- One of two legs that join a small aircraft's skids to its cross tube.
- Datum: centre of the leg's lower end, on the skid. Sizes run inward and up.
- Top: two plates with 10 mm between them hold the leg by M3 bolts, fore and aft, at 45.3 in, 216.6 up and at 58.5 in, 241.3 up.
- Bottom: link plates bolt to the leg's inner and outer faces with M3, 15 and 54 mm up the leg.
- A camera gimbal fills a circle of 122 mm radius centred 150.1 in, 96.2 up. It sways by 1.5 mm.
- Load: 100 N upward at the skid in a 5 g landing.
- Two are needed, for a single aircraft, where every gram counts.

A straight leg is the first idea, but a 10 mm tube from the skid to the two upper bolts would cut about 2 mm into the gimbal's circle. So the leg leans in by 10.5° and then bends a further 17.5° near the top. That clears the circle by 3 mm, twice the sway.

I bend it from 10 mm square tube with a 1 mm wall, in 6063-T6. The flat sides suit the plates, which fix the 10 mm. The bend has a 45 mm radius, gentle enough for so thin a wall.

The worst bending is at the lower plate bolt: 100 × 45.3 = 4,530 N mm on 98 mm³, or 46 MPa, well below yield. That bolt's hole runs through the side walls at mid-depth, where it costs almost no strength. The holes for the link plates do cross the stressed walls, but they sit low down, where the moment is small.

CAD program (CadQuery, mm):

```python
"""Leg."""

from math import cos, radians, sin, tan
import cadquery as cq

M3_CLEAR = 3.2
TUBE, TUBE_WALL = 10, 1
LEG_BEND = 17.5
LEG_BEND_R = 45
LEG_LOW = 205
LEG_HIGH = 53
LEG_FOOT_HOLE = 15
LEG_BRACE_HOLE = 54
LEG_TOP_HOLES = (17, 45)


def leg_top_hole(up):
    """In the leg's own frame: z up its lower part, x inward."""
    return up * sin(radians(LEG_BEND)), LEG_LOW + up * cos(radians(LEG_BEND))


bend_length = LEG_BEND_R * tan(radians(LEG_BEND / 2))  # from the corner to each end of the bend

path = (
    cq.Workplane("XZ")
    .moveTo(0, 0)
    .lineTo(0, LEG_LOW - bend_length)
    .tangentArcPoint(leg_top_hole(bend_length), relative=False)
    .lineTo(*leg_top_hole(LEG_HIGH))
)

foot_and_brace_holes = (
    cq.Workplane("YZ")
    .pushPoints([(0, LEG_FOOT_HOLE), (0, LEG_BRACE_HOLE)])
    .circle(M3_CLEAR / 2)
    .extrude(TUBE, both=True)
)
top_holes = (
    cq.Workplane("XZ")
    .pushPoints([leg_top_hole(up) for up in LEG_TOP_HOLES])
    .circle(M3_CLEAR / 2)
    .extrude(TUBE, both=True)
)

leg = (
    cq.Workplane("XY")
    .rect(TUBE, TUBE)
    .rect(TUBE - 2 * TUBE_WALL, TUBE - 2 * TUBE_WALL)
    .sweep(path)
    .cut(foot_and_brace_holes)
    .cut(top_holes)
)

result = leg
```
